This part carries the magnetic flux through and round the coil of a 1.6 kVA transformer. Take the datum at the middle of the joint plane below the coil, with x across and z up.

- The coil works at 1.48 V per turn at 50 Hz; keep the steel below 1.5 T.
- The coil former's bore is 58.3 × 83 mm at its narrowest. The former is 86.6 mm high, and its flanges reach x = ±57.5.
- A straight closing pack, 174 mm wide and 82 mm deep, butts against this part at z = 0 and is joined there from outside, away from the coil.
- Two insulating sleeves of 8.8 mm diameter pass through, front to back, at x = ±72.5, z = 101.5.
- Core loss matters: the cabinet is warm and the price tight.
- 5,000 a year.

The flux has to pass through the coil and return on both sides, so the pack is an E with its limbs pointing down. It is stamped from 0.5 mm M400-50A sheet, which limits eddy loss at a moderate price, and the sheets interlock in the die.

The centre limb is 58 mm wide and the stack 82 mm deep, which fits the bore. That is 4,756 mm², so 1.48 V per turn gives 1.40 T gross and about 1.45 T in the steel. Each outer limb returns half the flux and needs half the width, 29 mm; the yoke is 29 mm as well.

The windows are 29 × 87 mm, clearing the flanges by 0.5 mm at each side and the former's height by 0.4 mm. The 9 mm holes pass the sleeves and sit in the corners. A ridge of 1 mm radius at each outer tip gives the weld metal to melt, well away from the coil.

CAD program (build123d, mm):

```python
"""E pack."""

from build123d import *

CORE_W = 174
STACK = 82
LIMB, TONGUE, WINDOW_H = CORE_W / 6, CORE_W / 3, CORE_W / 2
CORE_HOLE = 9
WELD_R = 1
BOLT_X = (CORE_W - LIMB) / 2

with BuildPart() as pack:
    with BuildSketch(Plane.XZ):
        Rectangle(CORE_W, WINDOW_H + LIMB, align=(Align.CENTER, Align.MIN))
        with GridLocations(CORE_W, 0, 2, 1):
            Circle(WELD_R)  # ridges that the arc melts into the seams, drawn unmelted
        split(bisect_by=Plane.XZ, keep=Keep.BOTTOM)
        with GridLocations(TONGUE + LIMB, 0, 2, 1):
            Rectangle(LIMB, WINDOW_H, align=(Align.CENTER, Align.MIN), mode=Mode.SUBTRACT)
        with Locations((0, WINDOW_H + LIMB / 2)), GridLocations(2 * BOLT_X, 0, 2, 1):
            Circle(CORE_HOLE / 2, mode=Mode.SUBTRACT)
    extrude(amount=STACK / 2, both=True)

result = pack.part
```
